A toothed belt, 75 mm wide, drives the arm of a test robot. A roller presses on its back, and this part holds the roller and lets it be drawn against the belt.

Datum: the roller's axis, where it meets the front plate on which the part slides.
- The roller is 26 mm across and 81 mm long with its shims, on a 10 mm pin. The belt runs 6 to 81 mm above the plate.
- Two M12 studs pull the part away from the belt's back or push it in, square to the axis, 43 and 73 mm above the plate.
- The part is guided in a notch 21 mm wide.
- The arm sweeps past 98 mm above the plate.
- The belt pushes with up to 1.5 kN in each swing.

Ten are needed a year.

The roller needs support at both ends and the studs need a solid back, so the shape is a fork. I saw it from 20 mm bar, which slides in the 21 mm notch, and mill one slot. The bar is 42CrMo4, bought quenched and tempered, so no heat treatment warps the slot afterwards.

The slot is 81 mm long between 5 mm cheeks, which makes the fork 91 mm high and leaves 7 mm under the arm. The roller has 2 mm of air behind it and stands 5 mm out past the cheeks, so only the roller meets the belt. The pin's hole is reamed through both cheeks in one pass, to keep the roller parallel.

The back is 12 mm thick and tapped M12 right through. It is weakest at the lower stud: about 0.78 kN from the lower cheek, 40 mm away, bends the 8 mm of width left beside the thread to some 165 MPa. Yield alone would allow S235, with its 225 MPa at this thickness, though without much to spare.

Yield isn't the whole test, because this load comes in each swing. The hole's edge raises the stress about 1.8 times, so it swings there by some 150 MPa either side of its mean, and S235 with a tapped hole endures only about 110 MPa. A fork of S235 would crack beside the lower stud in time. That is why the bar is 42CrMo4: quenched and tempered, it endures some 300 MPa there, twice what the swings bring.

CAD program (CadQuery, mm):

```python
"""Tensioner fork; 42CrMo4, quenched and tempered."""

import cadquery as cq

FACE = 452
TENSION_STUDS = (495, 525)
MAIN_FORK = dict(length=91, cheek=5, thick=20, nose=8, throat=15, back=27, pin=10, stud=12)
MAIN_FORK_STUDS = [z - FACE for z in TENSION_STUDS]


def fork(studs, length, cheek, thick, nose, throat, back, pin, stud):
    """Drawn about the roller's pin, open toward -x."""
    slot = (
        cq.Workplane("XY", origin=(-nose, 0, cheek))
        .box(nose + throat, thick, length - 2 * cheek, centered=(False, True, False))
        .edges(">X and |Y")
        .fillet(1)
    )
    pin_hole = cq.Workplane("XY").circle(pin / 2).extrude(length)
    stud_holes = (
        cq.Workplane("YZ", origin=(throat, 0, 0))
        .pushPoints([(0, z) for z in studs])
        .circle(stud / 2)
        .extrude(back - throat)
    )
    return (
        cq.Workplane("XY", origin=(-nose, 0, 0))
        .box(nose + back, thick, length, centered=(False, True, False))
        .cut(slot)
        .cut(pin_hole)
        .cut(stud_holes)
    )


result = fork(MAIN_FORK_STUDS, **MAIN_FORK)
```
